A model train on a training bench runs 1,770 mm of straight track and draws its 24 V, at most 0.6 A, through the two rails, of which 40 are needed a year. The rails stand 80 mm apart between middles, on seven insulating sleepers 3 mm thick and 14 mm wide, the first 15 mm from the rail's end and the rest at 290 mm pitch, each with an M3 thread in the earthed aluminium deck below it, 5.2 mm outside the rail's middle, for a nylon screw. The rail's top must lie 12 mm over the deck; wheels load it with up to 4 N, their flanges reach 2 mm below its top on the inner side, and a sprung bronze leaf slides along it.

This rail is also a conductor that a light spring leaf must read, so its surface matters more than its strength. Nickel silver stays conductive in room air without plating.

The section is a T, 9 mm high, which with the sleeper gives the 12 mm. A 3 mm web carries wheel and leaf, and an 18 x 2 mm foot stands on the sleepers. The foot's top lies 7 mm under the railhead, well clear of the 2 mm flanges.

Between sleepers a 4 N wheel bends it by 4 x 290³ / (48 x 120,000 x 366) = 0.05 mm, which the train does not notice.

Seven 3.4 mm holes go through one side of the foot only, 5.2 mm from the middle. An M3 button head then clears the web by 0.85 mm. The screws must be nylon: steel ones would join the two rails through the deck. The second rail is the same piece turned end for end, so the screws of both lie outside the track. The bar is sawn to length and drilled.

The part in build123d (millimetres):

```python
"""Track rail. It runs along z from its end, with y up from the foot's underside, which lies 3 mm over the deck."""

from collections import namedtuple
from build123d import *

PX, NX, PY, NY, UP, DOWN = (Vector(v) for v in ((1, 0, 0), (-1, 0, 0), (0, 1, 0), (0, -1, 0), (0, 0, 1), (0, 0, -1)))
STANDING = (Align.CENTER, Align.CENTER, Align.MIN)
PANE = 3
PITCH = {1.6: 0.35, 3: 0.5, 4: 0.7, 5: 0.8, 6: 1, 8: 1.25}
TAP_DRILL = {3: 2.5, 4: 3.3, 5: 4.2, 6: 5, 8: 6.8}
CLEAR = {3: 3.4, 4: 4.5, 5: 5.5, 6: 6.6, 8: 8.5}
SUNK_HEAD = 6.72  # ISO 10642 M3
RAIL_L = 1770
RAIL_TOP = 12
RAIL_FOOT = 18
RAIL_FOOT_T = 2
RAIL_WEB = 3
RAIL_SCREW = 5.2
SLEEPERS = range(15, RAIL_L, 290)
Bore = namedtuple("Bore", "kind at along d depth")  # kind: plain, pointed, flat, sunk, reamed, tapped (through) or blind (tapped)


def pilot_depth(bore):
    return bore.depth + 3 * PITCH[bore.d]


def drill(bores):
    """Cuts the holes into the piece that is being built."""
    alike = {}
    for b in bores:
        alike.setdefault(b._replace(at=None, along=None), []).append(Plane(b.at, z_dir=b.along))
    for b, mouths in alike.items():
        with Locations(*mouths):
            Cylinder(b.d / 2, b.depth, align=STANDING, mode=Mode.SUBTRACT)
            if b.kind == "blind":
                Cylinder(TAP_DRILL[b.d] / 2, pilot_depth(b), align=STANDING, mode=Mode.SUBTRACT)
            if b.kind == "pointed":
                with Locations((0, 0, b.depth)):
                    Cone(b.d / 2, 0, 0.3 * b.d, align=STANDING, mode=Mode.SUBTRACT)
            if b.kind == "sunk":
                Cone(SUNK_HEAD / 2, b.d / 2, (SUNK_HEAD - b.d) / 2, align=STANDING, mode=Mode.SUBTRACT)


def mirrored(half):
    """A closed outline from its right half."""
    return [*half, *[(-u, v) for u, v in reversed(half) if u]]


def outline(points):
    turn = sum(a[0] * b[1] - a[1] * b[0] for a, b in zip(points, [*points[1:], points[0]]))
    with BuildSketch() as face:
        Polygon(*(points if turn > 0 else points[::-1]), align=None)
    return face.sketch


def rail_section():
    return outline(mirrored([(RAIL_FOOT / 2, 0), (RAIL_FOOT / 2, RAIL_FOOT_T), (RAIL_WEB / 2, RAIL_FOOT_T), (RAIL_WEB / 2, RAIL_TOP - PANE)]))


RAIL_HOLES = [Bore("plain", (RAIL_SCREW, 0, v), PY, CLEAR[3], RAIL_FOOT_T) for v in SLEEPERS]

with BuildPart() as rail:
    extrude(rail_section(), RAIL_L)
    drill(RAIL_HOLES)

result = rail.part
```
